- Job: the surface that the right thigh and buttock sit on, on top of a wearable chair's thigh link.
- Datum: the link's knee axis. X runs back, Z up, Y outward from the link's centreline.
- Thigh link: 34 mm wide, flat top at Z 41, ending at X 309. Its web is 5 mm thick, with 3.4 mm holes at X 200, 240 and 280 on the centreline, countersunk from below. Four pockets in its top, 3.8 mm deep, leave 1.2 mm of web at X 203 to 257 and 263 to 297, from 4.3 to 14.2 mm either side of the centreline.
- Two 35 mm thigh straps, 1 mm thick, are sewn on, one at the outer edge at X 240 and one at the inner edge at X 190.
- A 25 mm elastic tie to the left seat is looped on at the inner edge near X 284. Each leg opens 7° from there.
- The left seat begins 57 mm inboard of the centreline at the rear corner.
- Load: 736 N, at worst all on the rear edge.
- Sweat, work clothes; no metal or sharp edge may touch the wearer.
- 2,000 a year.

The seat overhangs a 34 mm link by 52 mm outside and 39 mm inside, so it is a pair of cantilevered wings. A solid plate stiff enough would be heavy. I mould it in glass-filled nylon as a 2.1 mm plate with eight cross ribs, 20 mm apart and 1.5 mm thick at their tips.

The wings bend most over the link's edges. There the ribs reach down to Z 34, which makes the section 16 mm deep, while the rim needs only 6 mm. Two walls 34.5 mm apart form a saddle that locates the seat on the link.

Three bosses take 3 × 12 mm thread-forming screws from below. About 7 mm of thread holds in each, and the holes stop short of the face, so no screw shows. The strap slots leave 6.5 mm bars at the edges; the tie's slot is turned 7° to lie square to the wearer. The rear edge rolls down. Rim and ribs have draft, so the part leaves a plain two-part mould.

Cut plainly, the slots and the 4 mm holes through the plate would have sharp rims on the face that the wearer sits on. The worst would be a 56° edge at the outer strap slot, where the face slopes 34°. So each rim has a 0.5 mm radius there. The tie's slot has 1.5 mm, because it runs on to the rolled rear edge, where the face falls away and a smaller radius would fade out.

The model, in CadQuery:

```python
"""Right seat."""

import math
import cadquery as cq

LEG_SPLAY, LEG_CAMBER, SEAT_GAP = 7, 2, 1  # the seats meet at their rear inner corners; from there the thighs open and the feet stand out
DRAFT = 1
RIB_DRAFT = 0.6
ROOT_R = 0.6
PILOT_D = 2.4
SHORT_SCREW = 12
HEAD_SINK = 0.1
TIP_ROOM = 0.6
THIGH_W = 34
THIGH_TOP = 41
TRACK = 36
BOSS_D = 6.4
WEBBING_W = 25
SEAT_X, SEAT_INNER, SEAT_OUTER, SEAT_TOP = (128, 313), -56, 69, 50
SEAT_SECTION = [(-80, SEAT_TOP + 8), (-22, SEAT_TOP, 240), (22, SEAT_TOP, 220), (52, SEAT_TOP + 4, 42), (88, SEAT_TOP + 28)]  # its outer edge turns up
SEAT_ROLL_X, SEAT_ROLL_R = 292, 60  # its rear edge rolls down
SEAT_HEEL_R, SEAT_EDGE_R = 14, 3
SEAT_PLAN = [(SEAT_X[0], -6, 110), (SEAT_X[0] + 6, SEAT_INNER, 36), (SEAT_X[1], SEAT_INNER, SEAT_HEEL_R), (SEAT_X[1], 14, 200), (SEAT_X[1] - 4, SEAT_OUTER, 30),
             (200, SEAT_OUTER, 120), (SEAT_X[0] + 5, 38, 40)]
SEAT_T, SEAT_DEPTH, SEAT_RIB = 2.1, 6, 1.5  # plate, rim and the tips of the ribs
RIB_ROOT, RIB_ENDS, SADDLE_W = 34, (-44, 56), THIGH_W + 0.5  # ribs and saddle reach down the link's sides to this height, where the wings bend most
SEAT_RIBS, SEAT_HOLE_ROWS, SEAT_HOLE_D = range(160, 301, 20), range(155, 296, 10), 4
SEAT_SCREWS = (200, 240, 280)  # from below, through the link's web into bosses
STRAP_BAR, STRAP_SLOT_W = 7, 2.5
THIGH_STRAP_W, THIGH_STRAP_OUTER, THIGH_STRAP_INNER = 35, 240, 190
TIE_X, TIE_SPAN, TIE_SLOT_W = 286, 22, 6
STRAP_RISE = 66
RIM_R, TIE_RIM_R = 0.5, 1.5  # of the openings' rims on the sitting face; the tie's slot runs on to the roll, where the face falls away
RIM_LIFT = 0.06  # the slots' rounding ends this far above the face, clear of its hollow


def polar(r, angle, about=(0, 0)):
    return about[0] + r * math.cos(math.radians(angle)), about[1] + r * math.sin(math.radians(angle))


def heading(a, b):
    return math.degrees(math.atan2(b[1] - a[1], b[0] - a[0]))


def bend(before, after):
    """The turn from one heading to another, positive to the left."""
    return (after - before + 180) % 360 - 180


SEAT_HEEL = cq.Location((SEAT_X[1] - SEAT_HEEL_R, 0, SEAT_TOP))
SPLAY = (SEAT_HEEL * cq.Location((0, SEAT_GAP / 2, 0), (0, 0, 1), -LEG_SPLAY) * cq.Location((0, 0, 0), (1, 0, 0), LEG_CAMBER)
         * cq.Location((0, -SEAT_INNER, 0)) * SEAT_HEEL.inverse)


def roundings(points):
    """Where the rounding of each corner (x, y) or (x, y, r) starts and ends."""
    ends = []
    for before, point, after in zip(points[-1:] + points[:-1], points, points[1:] + points[:1]):
        turn = bend(heading(before, point), heading(point, after))
        back = sum(point[2:]) * math.tan(math.radians(abs(turn) / 2))
        ends.append((polar(back, heading(point, before), point), polar(back, heading(point, after), point)))
    return ends


def outline(plane, points):
    """Lines and tangent arcs through corners (x, y) and rounded corners (x, y, r)."""
    corners = roundings(points)
    path = plane.moveTo(*corners[-1][1])
    for start, end in corners:
        path = path.lineTo(*start)
        if end != start:
            path = path.tangentArcPoint(end, relative=False)
    return path.close()


def oblong(xs, ys, r=0):
    return [(x, y, r)[:2 + bool(r)] for x, y in ((xs[0], ys[0]), (xs[1], ys[0]), (xs[1], ys[1]), (xs[0], ys[1]))]


def span(width, middle=0):
    return middle - width / 2, middle + width / 2


def alongside(points, off, closed=False):
    """The corners of a course, moved to its left."""
    ways, corners = [heading(a, b) for a, b in zip(points, points[1:] + points[:closed])], []
    for point, before, after in zip(points, (ways[-1:] if closed else ways[:1]) + ways, ways + ways[-1:]):
        turn = bend(before, after)
        corner = polar(off / math.cos(math.radians(turn / 2)), before + turn / 2 + 90, point)
        corners.append((*corner, *(r - off * math.copysign(1, turn) for r in point[2:] if turn)))
    return corners


def level(z=0):
    return cq.Workplane("XY", origin=(0, 0, z))


def drafted(points, z, amount, taper):
    """A prism whose walls, planes and cones, lean in by a draft angle, or out if that is negative."""
    lean = abs(amount) * math.tan(math.radians(taper))
    near = outline(level(z), points).val()
    far = outline(level(z + amount), alongside(points, lean, closed=True)).val()
    faces = [face if face.geomType() in ("PLANE", "CONE") else cq.Face.makeFromWires(face.outerWire())
             for face in cq.Solid.makeLoft([near, far], True).Faces()]
    return cq.Solid.makeSolid(cq.Shell.makeShell(faces))


def sharp_edges(body):
    """The edges at which two faces meet at an angle."""
    sharp = []
    for edge in body.Edges():
        normals = [face.normalAt(edge.positionAt(0.5)) for face in edge.ancestors(body, "Face").Faces()]
        if normals[0].dot(normals[-1]) < 0.99:
            sharp.append(edge)
    return sharp


def seat_height(y, depth=0):
    section = alongside(SEAT_SECTION, -depth)
    last = section[0]
    for corner, (start, end) in zip(section, roundings(section)):
        if y < start[0]:
            return last[1] + (y - last[0]) * (start[1] - last[1]) / (start[0] - last[0])
        if y < end[0]:
            r = corner[2]
            middle = polar(r, heading(start, corner) + 90, start)
            return middle[1] - math.sqrt(r ** 2 - (y - middle[0]) ** 2)
        last = end
    return last[1]


def under_seat(depth):
    """All that lies more than a depth below the seat's face."""
    section = alongside(SEAT_SECTION, -depth)
    corners = [*section, (section[-1][0], 0), (section[0][0], 0)]
    axis = SEAT_TOP - SEAT_ROLL_R
    front = outline(cq.Workplane("YZ", origin=(SEAT_ROLL_X, 0, 0)), corners).extrude(-SEAT_ROLL_X)
    roll = outline(cq.Workplane("YZ", origin=(SEAT_ROLL_X, 0, 0)), corners).revolve(90, (0, axis), (1, axis))
    return front.union(roll)


def seat_room(wall):
    """What lies a wall inside the seat's face and rim; it runs on below the rim."""
    plan = alongside(SEAT_PLAN, wall, closed=True)
    return cq.Workplane(obj=drafted(plan, RIB_ROOT - 2, 40, DRAFT)).intersect(under_seat(wall))


def seat_body():
    return (
        seat_room(0)
        .faces().filter(lambda face: abs(face.normalAt().z) < 0.1)
        .edges().filter(lambda edge: edge.BoundingBox().zmin > RIB_ROOT)
        .fillet(SEAT_EDGE_R)
    )


def seat_cells():
    """The hollows between the rim, the cross ribs with their bosses, and the saddle's walls."""
    z, height = RIB_ROOT - 2, 35
    ribs = [drafted(oblong(span(SEAT_RIB, x), span(3 * SEAT_OUTER)), z, height, -RIB_DRAFT) for x in SEAT_RIBS]
    ribs += [drafted(oblong(SEAT_X, span(SEAT_RIB, y)), z, height, -RIB_DRAFT) for y in span(SADDLE_W + SEAT_RIB)]
    boss_top_r = BOSS_D / 2 + height * math.tan(math.radians(RIB_DRAFT))
    for x in SEAT_SCREWS:
        boss = cq.Solid.makeCone(BOSS_D / 2, boss_top_r, height)
        ribs.append(boss.moved(cq.Location((x, 0, z), (0, 0, 1), 90)))  # its seam lies within the rib
    cells = seat_room(SEAT_T).val().cut(*ribs).clean()
    return [cell.fillet(SEAT_EDGE_R - SEAT_T, [edge for edge in sharp_edges(cell) if edge.positionAt(0.5).z > RIB_ROOT]) for cell in cells.Solids()]


def seat_frame(x, y):
    """A frame on the sitting face, square to it."""
    low, high = (seat_height(y + way / 2) for way in (-1, 1))
    axis = SEAT_TOP - SEAT_ROLL_R
    r, past = (low + high) / 2 - axis, max(0, x - SEAT_ROLL_X)
    return (cq.Location((x - past, y, axis), (0, 1, 0), math.degrees(math.asin(past / r)))
            * cq.Location((0, 0, r), (1, 0, 0), heading((0, low), (1, high))))


def seat_slots():
    """Two for the thigh strap, and one for the tie, which lies square to the wearer. Each flares on to the sitting face."""
    tie = (SPLAY.inverse * cq.Location((TIE_X, (TIE_SPAN + TIE_SLOT_W) / 2, SEAT_TOP))).toTuple()[0]
    slots = [(THIGH_STRAP_OUTER, SEAT_OUTER - STRAP_BAR - STRAP_SLOT_W / 2, 0, THIGH_STRAP_W + 1.5, STRAP_SLOT_W, RIM_R),
             (THIGH_STRAP_INNER, SEAT_INNER + STRAP_BAR + STRAP_SLOT_W / 2, 0, THIGH_STRAP_W + 1.5, STRAP_SLOT_W, RIM_R),
             (tie[0], tie[1], LEG_SPLAY, WEBBING_W + 1.5, TIE_SLOT_W, TIE_RIM_R)]
    rooms = []
    for x, y, turn, length, width, r in slots:
        slot = drafted(oblong(span(length), span(width), ROOT_R), STRAP_RISE, RIB_ROOT - 1 - STRAP_RISE, -RIB_DRAFT)
        cover = cq.Workplane("XY").box(length + 2 * r + 2, width + 2 * r + 2, 0.5, centered=(True, True, False)).val()
        room = (
            cq.Workplane(obj=slot.moved(cq.Location((x, y, 0), (0, 0, 1), turn)))
            .union(cq.Workplane(obj=cover.moved(seat_frame(x, y) * cq.Location((0, 0, RIM_LIFT), (0, 0, 1), turn))))
        )
        rims = [wire for face in room.faces().vals() if face.normalAt().z < 0 for wire in face.innerWires()]
        rooms.append(room.newObject(rims[0].Edges()).fillet(r))
    return rooms


def seat_hole_mouths():
    """What rounds the holes' rims. Each tapers into its hole and runs out above the face, so that it suits a slope."""
    r = SEAT_HOLE_D / 2
    mouth = outline(cq.Workplane("XZ"), [(0, -5), (r + 0.15, -0.15, RIM_R), (r + 2, 0.4), (0, 0.4)]).revolve(360, (0, 0), (0, 1)).val()
    return [mouth.moved(seat_frame(*hole)) for hole in seat_holes()]


def seat_holes():
    rows = list(SEAT_HOLE_ROWS)
    holes = [(x, y) for x in rows for y in (-10, 10)] + [(x + 5, y) for x in rows[1::2] for y in (-25, 25)] + [(x + 5, 0) for x in rows[1::2]]
    return holes + [(x, 37) for x in rows[2::2]] + [(x, 47) for x in rows[3::2]] + [(x, -35) for x in rows[2:-3:2]] + [(rows[0] - 5, y) for y in (-25, 25)]


def make_right_seat():
    """A ribbed moulding. The cross ribs bear on the thigh link, between the two walls of a saddle, and run out toward the rim."""
    root = SADDLE_W / 2 + SEAT_RIB + 2
    inner, outer = ((y, seat_height(y, SEAT_DEPTH - 1)) for y in RIB_ENDS)
    flank = (
        cq.Workplane("XZ")
        .polyline([(SEAT_X[0], SEAT_TOP), (SEAT_RIBS[0] - 4, RIB_ROOT), (SEAT_RIBS[-1] + 2, RIB_ROOT), (SEAT_X[1], SEAT_TOP)])
        .close()
        .extrude(SEAT_OUTER, both=True)
    )
    saddle = drafted(oblong(SEAT_X, span(SADDLE_W)), RIB_ROOT - 2, THIGH_TOP - RIB_ROOT + 2, RIB_DRAFT)
    keel = (
        cq.Workplane("YZ")
        .polyline([inner, (-root, RIB_ROOT), (root, RIB_ROOT), outer])
        .close()
        .extrude(SEAT_X[1])
        .intersect(flank)
        .intersect(seat_room(SEAT_T + 1.5))
        .cut(cq.Workplane(obj=saddle))
    )

    seat = seat_body().cut(under_seat(SEAT_DEPTH)).union(keel)
    seat = seat.cut(cq.Workplane(obj=cq.Compound.makeCompound(seat_cells())))
    for slot in seat_slots():
        seat = seat.cut(slot)
    seat = seat.cut(level(RIB_ROOT).pushPoints(seat_holes()).circle(SEAT_HOLE_D / 2).extrude(40))
    seat = seat.cut(cq.Workplane(obj=cq.Compound.makeCompound(seat_hole_mouths())))
    pilots = (
        level(THIGH_TOP)
        .pushPoints([(x, 0) for x in SEAT_SCREWS])
        .circle(PILOT_D / 2)
        .extrude(TRACK + HEAD_SINK + SHORT_SCREW + TIP_ROOM - THIGH_TOP)
    )
    return seat.cut(pilots)


result = make_right_seat()
```
